When a user slides the blot shelf into the imager, something has to tell the hand that it is home. Design that stop; it lives on the steel back wall of the dark chamber.

Datums are the back wall's front face and the top of the two ledges that carry the shelf. The shelf's rear edge must come to rest 22.75 mm in front of the wall. That edge is 254 mm long and may sit 1 mm off centre. It is 1.5 mm thick, its top 10 mm above the ledges. Nothing may stand higher than the shelf's top at that edge, since a membrane may overhang it. The ledges end 30 mm in front of the wall.

A careless push is 30 N, and may land on one corner. The surroundings are dark, at room temperature, and wiped with water and ethanol. Quantity: 600 a year.

The stop has to reach forward from the wall and then stand up, so a folded channel does it: 1.5 mm DC01 steel, laser cut and bent three-sided. The rear flange is 25 mm high and spot welded to the back wall, with the channel's underside 4 mm below the ledges' top. The floor runs forward, and the front lip's face lies 22.75 mm from the wall, 7.25 mm behind the ledges' ends.

The lip rises 14 mm from the channel's underside, which brings it level with the shelf's top. It meets the full thickness of the shelf's edge without standing above it. At 264 mm long it covers the 254 mm edge even when the shelf is 1 mm off centre.

If one corner takes the 30 N, only about 18 mm of lip resists it, since the lip ends 5 mm further out. The root then sees 30 x 13 / 6.75 mm³ = 58 MPa, well below yield.

The channel is narrow for its depth, so the last bend needs a gooseneck punch. Once welded, the stop is painted black, since bare DC01 would rust where it is wiped and reflect light in the chamber.

The part in CadQuery (millimetres):

```python
"""Shelf stop. x = 0 is the back wall's front face, and -x points away from the wall;
z = 0 is the channel's underside, 4 mm below the ledges' top."""

import cadquery as cq

T = 1.5

# Sheet bent at an inner radius of one thickness
result = (
    cq.Workplane("XZ")
    .polyline([
        (0, 25), (0, 0), (-22 - T / 2, 0), (-22 - T / 2, 14),
        (-22 + T / 2, 14), (-22 + T / 2, T), (-T, T), (-T, 25),
    ])
    .close()
    .extrude(132, both=True)
    .faces("<Z[-2]").edges("|Y").fillet(T)
    .edges("|Y and <Z").fillet(2 * T)
)
```
